This shaft takes torque from a hollow gearhead to the track pulley of a washing robot. Positions are in mm outward from the gearhead's mounting face.
- Gearhead: 14 mm bore with a 5 mm keyway, from -58 to 0.
- Two ball bearings of 20 mm bore, at 10 to 22 and 50 to 62. Their inner rings turn with the shaft.
- A lip seal for a 20 mm shaft, at 64 to 71.
- Pulley hub: 16 mm bore with a 5 mm keyway, at 73 to 99. It must be held endways from outside.
- Torque 12 N m, 25 at peak, both ways, at 60 rpm. The belt's pull, up to 800 N, acts at 61.5.
- Rain and wash water reach the outer end.
- 600 a year.

Water decides the material: 303 stainless, which also turns freely. The diameters step 14, 20, 25, 20 and 16 mm. The 25 mm collar fills the 28 mm between the bearings, so each is pressed against its own shoulder. Their seats are ground to 20.01 mm for a light press, and the outer one runs on under the seal.

The gearhead end is the weakest. Even counting only the 11 mm left under its 3 mm keyway, 25 N m gives 96 MPa in shear. The 28 mm key there bears on 2 × 23 mm in the gearhead and sees 78 MPa, the 20 mm key in the hub 104 MPa. The belt pulls almost over the outer bearing, so bending is small.

The hub sits against the step at 73. The shaft ends at 98, 1 mm inside the hub's face, so a washer under an M6 end screw clamps the hub and not the shaft.

The model, in CadQuery:

```python
"""Drive shaft. z runs outward from its inner end, which lies at -38 from the gearhead's mounting face."""

import cadquery as cq

PITCH = {3: 0.5, 4: 0.7, 5: 0.8, 6: 1.0, 8: 1.25, 10: 1.5}  # ISO metric coarse
LEAD_IN = 0.5
MAIN_BEARING = (20, 42, 12)
SHAFT_GRIP = 0.01
MAIN_JOURNAL = MAIN_BEARING[0] + SHAFT_GRIP
GEARHEAD_BORE = 14
HUB_D = 16
DRIVE_SHAFT = [(GEARHEAD_BORE - 0.04, 40), (MAIN_JOURNAL, 60), (25, 88), (MAIN_JOURNAL, 111), (HUB_D - 0.04, 136)]  # its bearings have 0.25 of end play in their housing; it ends short of the hub's face, so the end screw clamps
# DIN 6885 A: (w, length, at, depth); at: its middle along the shaft; depth: of the shaft's keyway
MOTOR_KEY = (5, 28, 19, 3)
PULLEY_KEY = (5, 20, 123.5, 3)


def stepped(steps, lead=LEAD_IN):
    """(radius, z) along a row of (diameter, z at its end), with a lead-in chamfer on every outer corner."""
    points = [(steps[0][0] / 2 - lead, 0), (steps[0][0] / 2, lead)]
    for (d, z), (next_d, _) in zip(steps, steps[1:]):
        r, next_r = d / 2, next_d / 2
        if next_r > r:
            points += [(r, z), (next_r - lead, z), (next_r, z + lead)]
        else:
            points += [(r, z - lead), (r - lead, z), (next_r, z)]
    d, z = steps[-1]
    return points + [(d / 2, z - lead), (d / 2 - lead, z)]


def end_tap(end, size, length):
    """A tapped and countersunk hole of a coarse metric size, going down from z = end."""
    r, drill_r, sink_r = size / 2, (size - PITCH[size]) / 2, (size + 0.6) / 2
    depth = length + 3 * PITCH[size]
    side = [
        (0, 0),
        (sink_r, 0),
        (r, r - sink_r),
        (r, -length),
        (drill_r, -length),
        (drill_r, 0.6 * drill_r - depth),
        (0, -depth),
    ]
    return cq.Workplane("XZ", origin=(0, 0, end)).polyline(side).close().revolve(360, (0, 0, 0), (0, 1, 0))


def keyway(key, d):
    w, length, at, depth = key
    plane = cq.Plane(origin=(d / 2 - depth, 0, at), xDir=(0, 0, 1), normal=(1, 0, 0))
    return cq.Workplane(plane).slot2D(length, w).extrude(w)


length = DRIVE_SHAFT[-1][1]
shaft = (
    cq.Workplane("XZ")
    .polyline([(0, 0), *stepped(DRIVE_SHAFT), (0, length)])
    .close()
    .revolve(360, (0, 0, 0), (0, 1, 0))
    .cut(keyway(MOTOR_KEY, GEARHEAD_BORE))
    .cut(keyway(PULLEY_KEY, HUB_D))
    .cut(end_tap(length, 6, 13))
)

result = shaft
```
